- Shows a status lamp, deep inside a ceiling-hung drive, at the drive's underside.
- Datum: the underside, height 0; mm.
- Lamp: on the lower face of a circuit board at height 27.6. With its solder it fills 3 across and hangs 1 down.
- Fixed guide tube below it: top end at height 23.4, bore 4.2 there and 4.6 at the underside.
- The part goes in from above before the board is fitted. It should need no glue or clip, and must not press on the board.
- Visible end flush with the underside.
- Room between guide and board: 7 across.
- Number needed: 100,000 a year.

Light has to travel about 26 mm, so the part is one solid rod of clear polycarbonate, without joints that would lose light.

The 4 mm rod drops through the tube and ends flush at height 0. A 5.6 mm head rests on the tube's top at 23.4 mm and rises to 27.3 mm, which leaves 0.3 mm below the board. Tube and board thus trap it without glue and without pressing on the board.

A cup in the head, 3.4 mm across and 1.2 mm deep, surrounds the lamp. Its floor is 0.5 mm below the lamp, so most of the light enters the rod, and the rim has 0.2 mm of room round the solder.

It is moulded lying down and gated at the head, away from the visible end. A slide forms the cup, which lies across the mould's opening direction. The visible end has a 0.3 mm chamfer.

The model, in build123d:

```python
"""Light guide."""

import math
from build123d import *

CONTROL_Z = 27.6
GUIDE_TOP = 23.4
PLUNGER_D = 4
PLUNGER_FLANGE_D = 5.6
PLUNGER_GAP = 0.3
LAMP_CUP_D, LAMP_CUP_Z = 3.4, (CONTROL_Z - 1.5, CONTROL_Z - PLUNGER_GAP)
LOW = (Align.CENTER, Align.CENTER, Align.MIN)


def post(d, z0, z1, draft=0.0, mode=Mode.ADD):
    """A round post or hole at each active location, d across at z0; with draft it narrows toward z1."""
    d1 = d - 2 * abs(z1 - z0) * math.tan(math.radians(draft))
    with Locations((0, 0, min(z0, z1))):
        if draft:
            Cone(*((d / 2, d1 / 2) if z1 > z0 else (d1 / 2, d / 2)), abs(z1 - z0), align=LOW, mode=mode)
        else:
            Cylinder(d / 2, abs(z1 - z0), align=LOW, mode=mode)


def turned(*points, mode=Mode.ADD):
    """Revolves a profile of (radius, z) points about z."""
    with BuildSketch(Plane.XZ, mode=Mode.PRIVATE) as profile:
        Polygon(*points, align=None)
    revolve(profile.sketch, Axis.Z, mode=mode)


r = PLUNGER_D / 2
with BuildPart() as guide:
    turned((0, 0), (r - 0.3, 0), (r, 0.3), (r, GUIDE_TOP), (PLUNGER_FLANGE_D / 2, GUIDE_TOP), (PLUNGER_FLANGE_D / 2, LAMP_CUP_Z[1]), (0, LAMP_CUP_Z[1]))
    post(LAMP_CUP_D, *LAMP_CUP_Z, mode=Mode.SUBTRACT)

result = guide.part
```
